Three parts are fastened to the plastic contact carrier of a breaker pole, and I want one fastener for all of them. Take the carrier's face at each place as datum.

- The contact arm is 1.5 mm thick and must swing freely.
- The latch is 1.2 mm thick and must swing freely. Here the carrier has a recess 0.3 mm deep round the hole.
- The flag is 1.7 mm thick and must sit still.

All three have 2.7 mm holes. The carrier's holes are 1.98 mm in diameter and at least 3 mm deep, and nothing may come out at the back. A moving wire leaves 1.1 mm free above the latch.

The highest side load is at the latch: 17 N from the link plus 8 N from the hook. The joint sees thousands of switching jolts and is never taken apart. With nine in a breaker, we need 900,000 a year.

At 900,000 a year a small stepped pin is a cold-heading job, so each diameter of the blank grows toward the head and there are no undercuts. The steel is C10C with 5 µm of zinc.

The shank is 2.0 mm in diameter and knurled, for a press fit in the 1.98 mm hole. It is 2.8 mm long and stays inside the 3 mm carrier. A plain shank would have 0.02 mm of interference, which is less than a moulded hole varies, and could work loose. So a straight knurl is rolled onto the headed blank, up to 2.1 mm over the crests, which bite 0.06 mm into the plastic all round. In a hole 0.05 mm too wide they still bite 0.035 mm. The 0.3 mm next to the collar stays plain, as room for the rolling dies.

A collar, 2.6 mm in diameter and 1.7 mm long, stops on the carrier and sets the space under the head. The 1.5 mm arm gets 0.2 mm of play. The latch gets the same, because the recess takes 0.3 mm of the collar. The 1.7 mm flag gets none.

The head is 3.8 mm across and 0.5 mm high, so it passes below the wire.

At the latch, 25 N act about 1 mm above the shank's root. With a section modulus of 0.79 mm³ that is 32 MPa. Where the knurl begins, 0.3 mm deeper, its grooves leave 1.9 mm and 0.67 mm³, so the stress is at most 48 MPa.

The part in OpenSCAD (millimetres):

```openscad
// Stud. Z = 0 is the underside of the head, and Z points away from the carrier.
// The collar stops at Z = -1.7: on the carrier's face, or at the latch on the floor of the recess.

$fn = 96;

pin_d = 2;
knurl_d = 2.1;  // over the crests, which bite into the carrier's 1.98 hole
knurl_root = 1.9;
knurl_grooves = 30;
knurl_gap = 0.3;  // plain below the collar, for the rolling dies
stud_l = 4.5;
stud_head = 3.8;
stud_head_h = 0.5;
collar_d = 2.6;
collar_l = 1.7;  // the stud is pressed home on its collar, which leaves arm and latch 0.2 of end play

stud = [
    [0, -stud_l],
    [pin_d / 2 - 0.2, -stud_l],
    [knurl_d / 2, 0.3 - stud_l],
    [knurl_d / 2, -collar_l - knurl_gap],
    [pin_d / 2, -collar_l - knurl_gap],
    [pin_d / 2, -collar_l],
    [collar_d / 2, -collar_l],
    [collar_d / 2, 0],
    [stud_head / 2, 0],
    [stud_head / 2, stud_head_h - 0.2],
    [stud_head / 2 - 0.2, stud_head_h],
    [0, stud_head_h]
];

difference() {
    rotate_extrude()
        polygon(stud);
    for (i = [0 : knurl_grooves - 1])  // grooves of the straight knurl
        rotate(i * 360 / knurl_grooves)
            translate([knurl_root / 2, 0, -collar_l - knurl_gap])
                mirror([0, 0, 1])
                    linear_extrude(height = stud_l)
                        polygon([[0, 0], [0.11, -0.11], [0.11, 0.11]]);
}
```
